The skin side of an orthosis's steel elbow hinge faces the bony side of a child's elbow. It needs a soft cover.

Datum: elbow axis, on the steel's flat skin face; upper arm along +y.

- The steel is a 32 mm round head with an arm 23 mm wide along +y. Its edges are rounded to 1 mm. A bar lies flush in the arm from y = 22.
- A 34 mm disc turns on the same axis, 5.5 mm below the face.
- The cuff's rim crosses the arm at y = 40. The skin face of the cuff's soft lining lies 6.5 mm above the steel and must stay above this cover, even with the lining squeezed to half its 3.5 mm.
- Load: occasional touch of the elbow; no structural load.
- It meets sweat and is wiped clean.
- Quantity: 300 a year.

Closed-cell foam is soft and does not soak up sweat, and a flat piece can be cut from sheet in one stroke.

At 2 mm thick, the pad stays 4.5 mm below the skin face of the cuff's lining, and 2.75 mm below it when the lining is squeezed by half (1.75 mm).

The outline is a keyhole. Its 35 mm head overhangs the steel by 1.5 mm all round and also covers the edge of the 34 mm turning disc. The arm is 20 mm wide, so it sits on the 21 mm flat between the steel's rounded edges, where glue holds. It ends at y = 38, which leaves 2 mm to the cuff's rim and covers the end of the bar. Corners are rounded to 1 mm.

CAD program (build123d, mm):

```python
"""Joint pad."""

from build123d import *

EDGE_R = 1
PAD_D, PAD_W, PAD_L, PAD_T = 35, 20, 38, 2
FROM_AXIS = (Align.CENTER, Align.MIN)


def keyhole(diameter, width, length, blend=0, corner=0):
    """A round head with an arm along +y."""
    with BuildSketch() as outline:
        Circle(diameter / 2)
        Rectangle(width, length, align=FROM_AXIS)
        necks, ends = outline.vertices().group_by(Axis.Y)[-2:]
        if corner:
            fillet(ends, corner)
        if blend:
            fillet([outline.vertices().sort_by_distance(v)[0] for v in necks], blend)
    return outline.sketch


with BuildPart() as pad:
    with BuildSketch():
        add(keyhole(PAD_D, PAD_W, PAD_L, EDGE_R, EDGE_R))
    extrude(amount=PAD_T)

result = pad.part
```
